This housing joins two vacuum pipes at a right angle and gives a closing disc its seat; 1,200 are needed a year, at 0.4 kg each at most. Heights run from the lower pipe face. Both ports are ISO 2861 KF25 (flange 40 mm, recess 26.2 mm, 15° back, neck up to 28 mm, bore 25 mm); the side port's axis is at 50 mm and its face 50 mm from the upright axis. The 38 mm disc lands at 30 mm, with its seal on a 30 mm circle, and lifts 10 mm. A round cover plate, 56.94 mm across, rests at 82 mm; its 47.9 mm spigot reaches down to 79.5 mm and carries a 2 mm O-ring that wants 20 to 30% squeeze. A 61 mm square bonnet, underside at 84.3 mm, clamps the plate by four M3 screws on a 49 mm square, their tips at 77.3 mm. Inside is high vacuum to 2 bar absolute. The disc can press down with 3.5 kN, and each screw pulls up with 1.5 kN.

The metal comes to 118 cm³, which is 0.32 kg in aluminium and 0.93 kg in steel, so 6061-T6 it is. A sawn length of extruded T profile gives the 61 mm block and the side port's leg. The ports are turned and the outside hard anodised. Then the vacuum faces are cut, so they stay bare and hold less gas.

The chamber is 55 mm wide from the seat up to 76 mm, which leaves 8.5 mm round the disc and a 3 mm wall. Above it the mouth narrows to 48 mm, to make a ledge for the O-ring. A 53.5 mm step, 1.5 mm deep, squeezes the 2 mm cord by 25%. The plate lies in a 57 mm recess, 2 mm deep.

The M3 holes are blind, 12 mm deep with 9 mm of thread, and lie outside the seal, so they open no leak path. The necks are 28 mm, the most that the standard allows.

The part in FreeCAD (millimetres):

```python
"""Body."""

from math import radians, tan
import FreeCAD as App
import Part
from FreeCAD import Vector

FLANGE_D, RIM, TAPER = 40, 3, 15
RECESS_D, RECESS_DEPTH = 26.2, 2.5
BORE, COLLAR_AT = 25, 7.5  # the clamp's groove lies between taper and collar
NECK_D = 28
PORT = 50  # from the crossing of the axes to each flange face
PORT_R = 0.5  # edge radius
NECK_AT = RIM + (FLANGE_D - NECK_D) / 2 * tan(radians(TAPER))
SIDE, EDGE_R = 61, 1
BLOCK_Z, BODY_TOP = 25, 84
MOUTH_D, SEAT_Z, SEAT_BREAK = 48, 30, 0.3
CHAMBER_D, CHAMBER_TOP = 55, 76  # wider than its mouth, so that gas passes freely round the open disc
PLATE_D, PLATE_SUNK = 57, 2  # the top plate lies this deep in both body and bonnet
GLAND_DEPTH = 1.5
GLAND_D = 53.5
SCREW_SPAN = 49
SCREW_D = 3
SCREW_PITCH = 0.5
SCREW_TAP = 9
SCREW_DRILL = 12
PLATE_Z = BODY_TOP - PLATE_SUNK
CORNERS = [(x, y) for x in (-SCREW_SPAN / 2, SCREW_SPAN / 2) for y in (-SCREW_SPAN / 2, SCREW_SPAN / 2)]


def turned(*points):
    """The solid of revolution about z whose half section has the given (radius, height) corners."""
    corners = [Vector(r, 0, z) for r, z in points]
    section = Part.Face(Part.makePolygon(corners + corners[:1]))
    return section.revolve(Vector(0, 0, 0), Vector(0, 0, 1), 360)


def drill_point(d, angle=140):
    return d / 2 / tan(radians(angle / 2))


def drilled(d, depth, angle=140):
    """A blind hole with the drill's point, running down from z = 0."""
    point = drill_point(d, angle)
    hole = Part.makeCylinder(d / 2, depth, Vector(0, 0, -depth))
    return hole.fuse(Part.makeCone(0, d / 2, point, Vector(0, 0, -depth - point)))


def tapped(d, pitch, thread, depth):
    hole = Part.makeCylinder(d / 2, thread, Vector(0, 0, -thread))
    return hole.fuse(drilled(round(d - pitch, 1), depth)).removeSplitter()


def port(length):
    """Flange, clamp groove and collar, from the flange face at z = 0 to the block."""
    r, neck = FLANGE_D / 2, NECK_D / 2
    stub = turned((RECESS_D / 2, RECESS_DEPTH), (RECESS_D / 2, 0), (r, 0), (r, RIM), (neck, NECK_AT),
                  (neck, COLLAR_AT), (r, COLLAR_AT), (r, length), (r + 1, length), (r + 1, length + 1),
                  (0, length + 1), (0, RECESS_DEPTH))
    edges = [e for e in stub.Edges if isinstance(e.Curve, Part.Circle)
             and e.Curve.Radius < r + 0.5 and abs(e.Curve.Center.z - RECESS_DEPTH) > 1e-4]
    return stub.makeFillet(PORT_R, edges)


side_port = App.Placement(Vector(0, -PORT, PORT), App.Rotation(Vector(1, 0, 0), -90))

block = Part.makeBox(SIDE, SIDE, BODY_TOP - BLOCK_Z, Vector(-SIDE / 2, -SIDE / 2, BLOCK_Z))
block = block.makeFillet(EDGE_R, [e for e in block.Edges if e.BoundBox.ZLength > 1])
body = block.fuse([port(BLOCK_Z), port(PORT - SIDE / 2).transformed(side_port.toMatrix())]).removeSplitter()

# bore, chamber, mouth, gland and plate seat, with their broken edges
cavity = turned((0, 0), (BORE / 2, 0), (BORE / 2, SEAT_Z - SEAT_BREAK), (BORE / 2 + SEAT_BREAK, SEAT_Z),
                (CHAMBER_D / 2, SEAT_Z), (CHAMBER_D / 2, CHAMBER_TOP), (MOUTH_D / 2, CHAMBER_TOP),
                (MOUTH_D / 2, PLATE_Z - GLAND_DEPTH - SEAT_BREAK),
                (MOUTH_D / 2 + SEAT_BREAK, PLATE_Z - GLAND_DEPTH),
                (GLAND_D / 2, PLATE_Z - GLAND_DEPTH), (GLAND_D / 2, PLATE_Z), (PLATE_D / 2, PLATE_Z),
                (PLATE_D / 2, BODY_TOP - SEAT_BREAK), (PLATE_D / 2 + SEAT_BREAK, BODY_TOP), (0, BODY_TOP))
side_bore = Part.makeCylinder(BORE / 2, PORT, Vector(0, -PORT, PORT), Vector(0, 1, 0))
body = body.cut(cavity).cut(side_bore)

screw = tapped(SCREW_D, SCREW_PITCH, SCREW_TAP, SCREW_DRILL)
body = body.cut([screw.translated(Vector(x, y, BODY_TOP)) for x, y in CORNERS])

result = body.removeSplitter()
Part.show(result)
```
